- This board crowns a two-tier flower stand and holds its single raised vase.
- Positions are from the middle of the straight back line, on the board's underside; the front is −y.
- It rests on seven 6 mm round columns, 63 mm from that point, every 28° from −84° to +84° about the front. They end at z = 5 mm.
- The vase hangs at (0, −29) and lifts straight up. It has a 41 mm body and a 45° flare to a 49 mm rim, and weighs 1.3 N with its contents.
- Vases from the tier below are drawn up past the curved edge. They need everything beyond a 74 mm radius clear.
- The back goes to a wall.
- A hand may lean on it with 100 N.
- It gets dripped on and wiped, and no joint may show on top.
- A woodworking shop makes 3,000 a year, without dies.

Two limits fix the radius. The columns at 63 mm need board outside them, and the lower vases need the space beyond 74 mm. At 72 mm there is 6 mm of board outside the sockets and 2 mm of clearance for the vases.

The material is 8 mm moisture-resistant MDF. Sockets 5 mm deep leave a 3 mm floor, so the top face shows only the vase hole. That hole is 43 mm across, which gives the body 2 mm of play before paint, and its 1 mm rounded edge seats the flare.

The hole leaves 7.5 mm of board behind it and 9.5 mm to the front socket. The strip behind is the weak place under a leaning hand, so the 100 N load needs a test. The end sockets also come within 3.5 mm of the back edge.

A CNC router cuts the plate from the top, then it is turned over for the sockets.

The part in OpenSCAD (millimetres):

```openscad
// Top plate.

$fn = 96;

PLATE_T = 8;  // stock board, with both its pressed skins
TOP_PLATE_R = 72;
EDGE_R = 1;
CORNER_R = 1.5;
SOCKET_D = 6.1;  // a stock drill that leaves room for glue
SOCKET_DEPTH = 5;
UPPER_ROW_R = 63;
UPPER_COUNT = 7;
UPPER_PITCH = 28;
GLASS_HOLE_D = 43;
TOP_GLASS_Y = -29;

ARC_STEP = 10;  // degrees per facet of an eased edge
eps = 0.01;

// Places on an arc, from left to right, symmetric about the front.
function row(radius, count, pitch) = [
    for (i = [0 : count - 1])
        let (a = (i - (count - 1) / 2) * pitch)
        [radius * sin(a), -radius * cos(a)]
];

UPPER_COLUMNS = row(UPPER_ROW_R, UPPER_COUNT, UPPER_PITCH);
TOP_GLASS = [0, TOP_GLASS_Y];

// Half disc with rounded corners, drawn in from its full outline by inset.
module outline(radius, inset = 0) {
    offset(r = CORNER_R - inset)
        intersection() {
            circle(r = radius - CORNER_R, $fn = 240);
            translate([-radius, -radius - CORNER_R])
                square([2 * radius, radius]);
        }
}

// Glass hole that flares into the eased edges of both faces.
module glass_hole() {
    r = GLASS_HOLE_D / 2;
    flare_r = r + EDGE_R;
    rotate_extrude($fn = 144)
        polygon(concat(
            [[0, -eps], [flare_r, -eps]],
            [for (a = [0 : ARC_STEP : 90])
                [flare_r - EDGE_R * sin(a), EDGE_R * (1 - cos(a))]],
            [for (a = [90 : -ARC_STEP : 0])
                [flare_r - EDGE_R * sin(a), PLATE_T - EDGE_R * (1 - cos(a))]],
            [[flare_r, PLATE_T + eps], [0, PLATE_T + eps]]
        ));
}

// A plate with its glass holes and eased edges, underside on z = 0.
module half_disc(radius, glasses = []) {
    difference() {
        hull()
            for (a = [0 : ARC_STEP : 90]) {
                z = EDGE_R * (1 - sin(a));
                translate([0, 0, z])
                    linear_extrude(height = PLATE_T - 2 * z)
                        outline(radius, EDGE_R * (1 - cos(a)));
            }
        for (p = glasses)
            translate(p) glass_hole();
    }
}

module sockets() {
    for (p = UPPER_COLUMNS)
        translate([p[0], p[1], -eps])
            cylinder(d = SOCKET_D, h = SOCKET_DEPTH + eps);
}

difference() {
    half_disc(TOP_PLATE_R, [TOP_GLASS]);
    sockets();
}
```
